Close the top of a clear tube that shields a lidar on a poultry robot. The tube is 100 mm outside. From its top end, which is the datum, the bore is 94 mm for a depth of 8 mm, with a 2 mm lead-in that starts at 95.4 mm, and then steps in to 92 mm. The lidar's top lies 18 mm below the datum. Staff pull the cap off by hand to clean inside, without tools. It has to keep out hose water and dust, and stay on when knocked sideways with 50 N. The yearly need is 60.

Screws would need tools and would crack a thin clear tube, so the cap plugs into the bore and an O-ring holds and seals it. The spigot is 93.4 mm across and 7 mm deep, 1 mm short of the bore's step, so the cap seats on the tube's end. It takes a sideways knock inside the bore, and it ends 11 mm above the lidar.

The groove leaves 2 mm for a 2.5 mm cord, a squeeze of a fifth. It lies at mid-depth, so the ring sits past the lead-in, on the true bore. The pull needed to take the cap off, and its hold against a knock high on the cap, are to be tested.

Outside, the cap is 108 mm across. It overhangs the tube by 4 mm, which gives fingers an edge and lets water drip clear of the window. The top is domed so that water runs off. Printed PA12 allows the hollow inside and the groove without a mould.

The model, in CadQuery:

```python
"""Lidar cap. It pulls off the window, in which an O-ring, squeezed by a fifth, holds it."""

import cadquery as cq

CAP_D = 108
CAP_H = 32
CAP_SPIGOT = 7
CAP_RING_CORD = 2.5
GLASS_SEAT_D = 94

bore = GLASS_SEAT_D / 2
spigot, groove = bore - 0.3, bore - 0.8 * CAP_RING_CORD
cap = (
    cq.Workplane("XZ")
    .moveTo(0, CAP_H)
    .lineTo(0, CAP_H - 3)
    .lineTo(spigot - 22, CAP_H - 7)
    .lineTo(groove - 2, 10)
    .lineTo(groove - 2, -CAP_SPIGOT)
    .lineTo(spigot, -CAP_SPIGOT)
    .lineTo(spigot, -CAP_SPIGOT / 2 - 0.7 * CAP_RING_CORD)
    .lineTo(groove, -CAP_SPIGOT / 2 - 0.7 * CAP_RING_CORD)
    .lineTo(groove, -CAP_SPIGOT / 2 + 0.7 * CAP_RING_CORD)
    .lineTo(spigot, -CAP_SPIGOT / 2 + 0.7 * CAP_RING_CORD)
    .lineTo(spigot, 0)
    .lineTo(CAP_D / 2, 0)
    .lineTo(CAP_D / 2, 8)
    .spline([(CAP_D / 2 - 14, CAP_H - 7), (0, CAP_H)], tangents=[(0, 1), (-1, 0)], includeCurrent=True)
    .close()
    .revolve(360, (0, 0, 0), (0, 1, 0))
)

result = cap
```
